This bar ties together the rear ends of two rails that carry a circuit board, and gives a cable chain its moving anchor. The rails are 50 mm wide and 25 high, with outer faces 552 apart; their undersides and those outer faces are the datum. The bar stands on the same supports as the rails, held by an M5 screw 38 inside each outer face and 12.5 behind the rails' ends. It also closes the rails' T-slots, where sliding shoes come to rest. The chain's end link, 34 wide and 30 long, sits 6 above the rails' undersides, centred 22 outside the left face, on two M3 screws 16 apart. Allow 20 N of pull from the leads. We build 120 a year.

One piece can do all three jobs if the chain's seat grows out of the bar's end. It starts as 6061 flat bar, 30 x 25, sawn to 591: 552 between the faces and 39 more on the left. That last 39 is milled down to a ledge 6 thick, the height the chain needs, and the piece is anodised.

The full 25 height matches the rails, so the bar covers their slots and the sliding shoes stop against solid metal. The 30 depth equals the end link's length, so the link is carried over its whole foot.

The ledge is the thinnest place. Twenty newtons, 22 mm out, give 440 N mm on a 30 x 6 section: 440/180 = 2.4 MPa. The M3 threads go through its 6 mm. The M5 heads are sunk 6 deep so that the top stays flush.

The part in CadQuery (millimetres):

```python
"""Rear bar. The origin lies on the underside, midway between the rails' outer faces and in the middle of the 30 depth. The rails end at y = -15, and the chain's ledge reaches 39 past the left face, toward -x."""

import cadquery as cq


def mid(span):
    return (span[0] + span[1]) / 2


def size(span):
    return span[1] - span[0]


CLEARANCE = {3: 3.4, 4: 4.5, 5: 5.5, 6: 6.6, 8: 9}
COUNTERBORE = {3: 6.5, 4: 8, 5: 9.5, 6: 11, 8: 15}
LOW_15_TOP = 24  # size 15, low series
SEAT_DEEP = 2
SHIM = 1
FRAME_TOP = 760
DECK_T = 10
DECK_TOP = FRAME_TOP + SHIM + DECK_T
TABLE_X = -47
X_SEAT = DECK_TOP - SEAT_DEEP
BASE_TOP = X_SEAT + LOW_15_TOP + 12
FRAME_Z = (879, 904)
FRAME_X = (TABLE_X - 276, TABLE_X + 276)
RAIL_END = 150
REAR_BAR = (FRAME_X, (RAIL_END, RAIL_END + 30), FRAME_Z)
FRAME_SCREWS = [(TABLE_X + x, RAIL_END + 12.5) for x in (-238, 238)]
CHAIN_X, CHAIN_R, CHAIN_LINK = -345, 40, (34, 30, 17)  # a link's width, length and height
CHAIN_LEDGE = ((CHAIN_X - CHAIN_LINK[0] / 2, FRAME_X[0]), REAR_BAR[1], (FRAME_Z[0], BASE_TOP + 2 * CHAIN_R))
CHAIN_SCREWS = [(CHAIN_X + x, mid(REAR_BAR[1])) for x in (-8, 8)]


def block(x, y, z):
    return cq.Workplane("XY").box(size(x), size(y), size(z), centered=False).translate((x[0], y[0], z[0]))


def top(z):
    return cq.Workplane("XY", origin=(0, 0, z[1]))


bar = (
    block(*REAR_BAR)
    .union(block(*CHAIN_LEDGE))
    .copyWorkplane(top(FRAME_Z))
    .pushPoints(FRAME_SCREWS)
    .cboreHole(CLEARANCE[5], COUNTERBORE[5], 6)
    .copyWorkplane(top(CHAIN_LEDGE[2]))
    .pushPoints(CHAIN_SCREWS)
    .hole(3)
)

# The piece's origin is the middle of its underside.
result = bar.translate((-mid(REAR_BAR[0]), -mid(REAR_BAR[1]), -FRAME_Z[0]))
```
